Lower plate of the fork by which a crane's outer arm hangs on its elbow pin. Datum: the pin's axis and the plate's top face; x runs out along the arm.

The pin is 39.96 mm and presses sideways with up to 10 kN. Two upright cheeks, 12 thick and 104 over their outsides, are welded on top from x = 135 to 246. The inner arm's boss, 100 across, turns 5 mm above the plate. Four friction pads, 12.8 across and 10 long, rub on its underside, 42 mm from the axis. Each is pushed up with 130 N by a spring stack, 12.5 across and 4.6 high, on a 1.5 mm disc, and must be adjustable from below. A 110 mm cap covers the underside.

The arm folds 135° each way. A cable gland, 30 across, then hangs beside the plate, 135 mm from the pin and 45° off the arm. 200 a year.

I laser-cut it from 20 mm S355. The pin presses with 10 kN / (40 × 20) = 12.5 MPa, and the thickness also has to house the pads. The 40 mm bore is finished after welding, in line with the fork's upper plate, because welding would pull it out of place.

The plate is 130 wide. That leaves 13 mm beside each cheek for the weld, and about 15 mm to the gland at full fold. It reaches 250 mm out, 4 past the cheeks, and 65 mm behind the pin, enough to cover the cap. The rear corners are cut off by 25 mm.

Four pockets, 13 across and 12 deep, guide the pads at 45° to the arm. Pad, springs and disc need 11.1 mm below the face, so they fit with 0.9 to spare. The 8 mm left under each pocket is tapped M8 for a set screw that adjusts the force from below.

The part in FreeCAD (millimetres):

```python
"""Clevis bottom. The pin's axis is the z axis; z = 0 is the underside, so the brief's datum face, the top, lies at z = 20."""

import math
import FreeCAD as App
import Part
from FreeCAD import Vector

ELBOW_BEARING = (40, 80, 18, 52.6)
CLEVIS_W, CLEVIS_T, CLEVIS_CORNER = 130, 20, 25
CLEVIS_LOW_L = 250
DRAG_D = 13
DRAG_R = 42
DRAG_POCKET = 12


def drilled(d, depth, top):
    return Part.makeCylinder(d / 2, depth, top, Vector(0, 0, -1))


def polar(r, angle, z=0):
    return Vector(r * math.cos(math.radians(angle)), r * math.sin(math.radians(angle)), z)


def circle_of(d, count, z=0, start=0):
    return [polar(d / 2, start + 360 * k / count, z) for k in range(count)]


def clevis_outline(length):
    w, c = CLEVIS_W / 2, CLEVIS_CORNER
    points = [
        Vector(-w + c, -w, 0),
        Vector(length, -w, 0),
        Vector(length, w, 0),
        Vector(-w + c, w, 0),
        Vector(-w, w - c, 0),
        Vector(-w, -w + c, 0),
    ]
    return Part.Face(Part.makePolygon(points + points[:1]))


DRAG_PADS = circle_of(2 * DRAG_R, 4, z=CLEVIS_T, start=45)

plate = clevis_outline(CLEVIS_LOW_L).extrude(Vector(0, 0, CLEVIS_T))
corners = [
    e for e in plate.Edges
    if abs(e.CenterOfMass.x - CLEVIS_LOW_L) < 0.01 and abs(abs(e.CenterOfMass.y) - CLEVIS_W / 2) < 0.01
]
plate = plate.makeFillet(4, corners)

plate = plate.cut(drilled(ELBOW_BEARING[0], CLEVIS_T + 2, Vector(0, 0, CLEVIS_T + 1)))
for pad in DRAG_PADS:
    plate = plate.cut(drilled(8, CLEVIS_T + 2, pad + Vector(0, 0, 1)))
    plate = plate.cut(drilled(DRAG_D, DRAG_POCKET, pad))

result = plate.removeSplitter()
Part.show(result)
```
